The front ring of a toy dart cannon covers the joint between barrel and muzzle and keeps the barrel's two halves together at the front. Datum: the front face of the barrel's drum, on the barrel's axis, z forward.

- Drum: twelve-sided, 43 mm across flats at z 0.
- Spigot: 30 mm across, to z 10.6, split lengthwise into two halves.
- Two opposite lugs on it, one on each half, 7 mm wide, reach 18.9 mm from the axis. They are ramped at the front, and have a square back at z 2.6.
- Three dart tubes come out through the ring. They stay within 12 mm of the axis and end at z 27.
- It goes on last, by hand, from the front.
- It must stay on under a 90 N pull and after falls from a table.
- 100,000 a year.

Since the ring goes on last and by hand, I let it snap over the lugs. Its skirt is an ABS moulding about 2 mm thick with an inner radius of 18.2 mm, so it has to spring out 0.7 mm at each lug. Two windows, 7.6 mm wide from z 2.6 to 5.6, then drop over them. At 90 N the lugs' square backs see 90 / (2 × 7 × 0.7) = 9 MPa.

Between skirt and spigot is a gap of about 3 mm. Four thin ribs bridge it to within 0.25 mm of the spigot and centre the ring. They stand at 45° to the windows, so that the skirt can still go oval.

Ahead of the spigot the ring steps in to a mouth of 24.8 mm, which clears the tubes. Twelve ribs outside continue the drum's corners. The windows lie across the draw, so this mould needs a slide on each side.

CAD program (build123d, mm):

```python
"""Cannon nose."""

import math
from build123d import *

DRAFT = 0.75  # ribs, bosses and bores
WALL = 1.7
DRUM_FLATS = 12
SPIGOT_D = 30
NOSE_WINDOW = (7.6, 2.6, 5.6)
NOSE_SHAPE = [(20, 0), (20.5, 2), (19.5, 12), (17.5, 13), (17, 18.5), (15.5, 20)]  # radius, height
TUBE_RADIUS = 8
TUBE_D = 7.6


def cos(degrees):
    return math.cos(math.radians(degrees))


def sin(degrees):
    return math.sin(math.radians(degrees))


def tan(degrees):
    return math.tan(math.radians(degrees))


def polar(radius, angle, centre=(0, 0)):
    return centre[0] + radius * cos(angle), centre[1] + radius * sin(angle)


def bearing(a, b):
    """The direction from a to b, in degrees."""
    return math.degrees(math.atan2(b[1] - a[1], b[0] - a[0]))


def cut(*tools):
    add(list(tools), mode=Mode.SUBTRACT)


def rod(a, b, d, d_end=None):
    """A cylinder or cone from a to b."""
    a, way = Vector(a), Vector(b) - Vector(a)
    if d_end is None or abs(d_end - d) < 1e-6:
        return Solid.make_cylinder(d / 2, way.length, Plane(a, z_dir=way))
    return Solid.make_cone(d / 2, d_end / 2, way.length, Plane(a, z_dir=way))


def inset(points, by):
    """The polygon with each side moved inward."""
    turn = math.copysign(1, sum(a[0] * b[1] - a[1] * b[0] for a, b in zip(points, points[1:] + points[:1])))
    out = []
    for a, p, b in zip(points[-1:] + points[:-1], points, points[1:] + points[:1]):
        u, v = polar(1, bearing(a, p) + 90 * turn), polar(1, bearing(p, b) + 90 * turn)
        reach = by / (1 + u[0] * v[0] + u[1] * v[1])
        out.append((p[0] + (u[0] + v[0]) * reach, p[1] + (u[1] + v[1]) * reach, *p[2:]))
    return out


def outline(points, z=0.0):
    """A closed outline through corners (x, y) or (x, y, radius)."""
    edges, ends = [], []
    for a, p, b in zip(points[-1:] + points[:-1], points, points[1:] + points[:1]):
        corner = Vector(p[0], p[1], z)
        u, v = ((Vector(q[0], q[1], z) - corner).normalized() for q in (a, b))
        half, radius = u.get_angle(v) / 2, p[2] if len(p) > 2 else 0
        ends.append((corner + u * (radius / tan(half)), corner + (u + v).normalized() * (radius / sin(half) - radius), corner + v * (radius / tan(half))))
    for here, after in zip(ends, ends[1:] + ends[:1]):
        if (here[0] - here[2]).length > 1e-6:
            edges.append(Edge.make_three_point_arc(*here))
        edges.append(Edge.make_line(here[2], after[0]))
    return Wire(edges)


def prism(points, z0, z1, grow=0, draft=DRAFT):
    """The outline at z0, carried to z1. grow 1 or -1: it widens or narrows on the way by the draft."""
    if not grow:
        return Solid.extrude(Face(outline(points, z0)), (0, 0, z1 - z0))
    return Solid.make_loft([outline(points, z0), outline(inset(points, -grow * tan(draft) * abs(z1 - z0)), z1)], ruled=True)


def rect(x0, x1, y0, y1, radius=0):
    return [(x0, y0, radius), (x1, y0, radius), (x1, y1, radius), (x0, y1, radius)]


def block(x0, x1, y0, y1, z0, z1, grow=0, radius=0):
    return prism(rect(x0, x1, y0, y1, radius), z0, z1, grow)


def turned(profile, at=Location()):
    """A body of revolution about z, from a closed outline in radius and height."""
    return Solid.revolve(Face(outline(profile)).moved(Plane.XZ.location), 360, Axis.Z).moved(at)


def nose_windows():
    wide, z0, z1 = NOSE_WINDOW
    return [block(-wide / 2, wide / 2, *sorted((s * (SPIGOT_D / 2 + 2), s * 60)), z0, z1) for s in (-1, 1)]


mouth, top, (r, low), (r_high, high) = TUBE_RADIUS + TUBE_D / 2 + 0.6, NOSE_SHAPE[-1][1], *NOSE_SHAPE[1:3]
with BuildPart() as nose:
    add(turned([*NOSE_SHAPE, (mouth + 0.2, top), (mouth, top - WALL), (SPIGOT_D / 2 - 0.1, top - WALL - 1), (SPIGOT_D / 2 + 0.1, high), (SPIGOT_D / 2 + 0.9, high - 0.6), (r_high - WALL, high - 1.4), (r - 2.2, 0)]))
    add([block(SPIGOT_D / 2 + 0.25, r - 1.6, -0.55, 0.55, 1.2, high - 0.1, 1).rotate(Axis.Z, 45 + k * 90) for k in range(4)])  # ribs that centre it
    add([rod((*polar(r - 0.7, turn), low), (*polar(r_high - 0.65, turn), high - 0.5), 2.2, 2) for turn in ((k + 0.5) * 360 / DRUM_FLATS for k in range(DRUM_FLATS))])
    cut(*nose_windows())

result = nose.part
```
